Design the service door in the back of a table robot's round-cornered base. It covers the battery and controller and carries two fittings. Positions are from the opening's centre, seen from behind.
- Opening 150 mm square with 12 mm corners; a ledge 6 mm wide runs round it, 2.5 mm below the outer skin.
- The door continues the skin. The base is 270 wide and flat in the middle; its corner radius grows from 47 mm at the opening's foot to 86 mm at its top.
- M3 inserts at (±36, ±68), in lugs 14 wide that reach inward to 62 above and below centre.
- A snap-in rocker switch, body 19 x 12.7, for a 2.5 mm panel, at (22, 41).
- A charging socket with an M8 thread at (-22, 41).
- Apart from these two fittings, nothing deeper than 12 mm behind the skin.
- Warm air from the electronics must get out. The controller board lies level, its underside 9 mm below centre.
- It is pressed whenever the switch or plug is used. Ten a year.

The door has to follow a skin that is flat at its foot and curves away at its upper corners. Sheet would have to be rolled to a cone there, so I print it in PA12 powder and paint it to match. The skin is 2.5 mm thick, which suits both the ledge and the switch's snaps. A gap of 0.6 mm all round leaves room for paint and print error.

A flat panel this large would give under a thumb. Two upright and two level ribs, 2 mm thick, stand 7.5 mm behind it and end 10 mm below the skin. The uprights are at ±50 mm, outside the screw lugs and inside the ledge. The level ones are 2 mm below centre and 54 mm above it, so that they stiffen the panel round the switch and socket, where it is pressed.

The switch has a 19.2 x 13 mm cut-out and the socket an 8.3 mm hole. Nine upright slots, 30 x 3.5 mm, open about 920 mm² for air and lie between the ribs. They run from 1 to 31 mm above centre, over the controller board. Set 42 mm lower, they would end 11 mm below centre, under the board, and its warm air would rise away from them. The screw holes are 4 mm, so four M3 screws still find their inserts if the print is slightly off.

The model, in FreeCAD:

```python
"""Hatch, drawn where it sits in the base: z is the height above the table, y points to the back, and x to the left as seen from behind.

The opening's centre is at (0, 153, 131); HATCH_AT takes positions counted from there, as in the brief.
"""

import math
import FreeCAD as App
import Part
from FreeCAD import Vector

WALL = 2.5  # printed shells
CLEAR_M3 = 3.4
DRUM_R, DRUM_Y, DRUM_BACK = 135, 20, 153
DRUM_FOOT, DRUM_TOP, DRUM_EDGE = 8, 232, 5
DRUM_CORNER_FOOT, DRUM_CORNER_TOP = 35, 90  # the two rear corners
HATCH = 150
HATCH_Z = 131
HATCH_GAP = 0.6
HATCH_SCREWS = [(x, z) for x in (-36, 36) for z in (-68, 68)]
PANEL = {"switch": (-22, 172), "socket": (22, 172)}  # x and z in the base, so x has the opposite sign to the brief's


def frame(origin, y_dir, z_dir):
    return App.Placement(origin, App.Rotation(y_dir.cross(z_dir), y_dir, z_dir, "ZXY"))


def panel_place(name):
    x, z = PANEL[name]
    return frame(Vector(x, DRUM_BACK, z), Vector(0, 0, 1), Vector(0, 1, 0))


HATCH_AT = frame(Vector(0, DRUM_BACK, HATCH_Z), Vector(0, 0, 1), Vector(0, 1, 0))


def drum_plan(z, inset, corner):
    r, back = DRUM_R - inset, DRUM_BACK - inset
    c = corner - inset
    m = c * (1 - math.sqrt(0.5))  # from the sides to the middle of the corner arc
    right, left = Vector(r, DRUM_Y, z), Vector(-r, DRUM_Y, z)
    right_side, right_back = Vector(r, back - c, z), Vector(r - c, back, z)
    left_back, left_side = Vector(-r + c, back, z), Vector(-r, back - c, z)
    curves = [
        Part.Arc(left, Vector(0, DRUM_Y - r, z), right),
        Part.LineSegment(right, right_side),
        Part.Arc(right_side, Vector(r - m, back - m, z), right_back),
        Part.LineSegment(right_back, left_back),
        Part.Arc(left_back, Vector(-r + m, back - m, z), left_side),
        Part.LineSegment(left_side, left),
    ]
    return Part.Wire([curve.toShape() for curve in curves])


def drum_body(inset):
    # up to the shoulder, which is above the hatch
    shoulder = DRUM_TOP - 2 * DRUM_EDGE
    plans = [drum_plan(DRUM_FOOT, inset, DRUM_CORNER_FOOT), drum_plan(shoulder, inset, DRUM_CORNER_TOP)]
    return Part.makeLoft(plans, True, True)


def hatch_block(grow):
    size = HATCH + 2 * grow
    block = Part.makeBox(size, size, 25, Vector(-size / 2, -size / 2, -24))
    corners = [e for e in block.Edges if e.BoundBox.ZLength > 24]
    return block.makeFillet(12 + grow, corners).transformed(HATCH_AT.toMatrix())


def vent(x, y, length, width):
    r, h = width / 2, (length - width) / 2
    z = -2 * WALL
    a, b = Vector(x + r, y - h, z), Vector(x + r, y + h, z)
    c, d = Vector(x - r, y + h, z), Vector(x - r, y - h, z)
    curves = [
        Part.LineSegment(a, b),
        Part.Arc(b, Vector(x, y + h + r, z), c),
        Part.LineSegment(c, d),
        Part.Arc(d, Vector(x, y - h - r, z), a),
    ]
    wire = Part.Wire([curve.toShape() for curve in curves])
    return Part.Face(wire).extrude(Vector(0, 0, 4 * WALL))


hatch = drum_body(0).common(hatch_block(-HATCH_GAP)).cut(drum_body(WALL))

# ribs
ribs = [Part.makeBox(2, 120, 9, Vector(x - 1, -60, -10)) for x in (-50, 50)]
for y in (-2, 54):  # under the vents, and over the switch and socket
    ribs.append(Part.makeBox(100, 2, 9, Vector(-50, y - 1, -10)))
ribs = ribs[0].multiFuse(ribs[1:]).removeSplitter()
hatch = hatch.fuse(ribs.transformed(HATCH_AT.toMatrix())).removeSplitter()

for x, z in HATCH_SCREWS:
    screw = Part.makeCylinder(CLEAR_M3 / 2 + 0.3, 4 * WALL, Vector(x, z, -2 * WALL))
    hatch = hatch.cut(screw.transformed(HATCH_AT.toMatrix()))

# rocker switch cut-out
switch = Part.makeBox(19.2, 13, 4 * WALL, Vector(-19.2 / 2, -13 / 2, -2 * WALL))
hatch = hatch.cut(switch.transformed(panel_place("switch").toMatrix()))

socket = Part.makeCylinder(4.15, 4 * WALL, Vector(0, 0, -2 * WALL))
hatch = hatch.cut(socket.transformed(panel_place("socket").toMatrix()))

# vents, above the controller board
for i in range(9):
    slot = vent(9 * (i - 4), 16, 30, 3.5)
    hatch = hatch.cut(slot.transformed(HATCH_AT.toMatrix()))

result = hatch
Part.show(result)
```
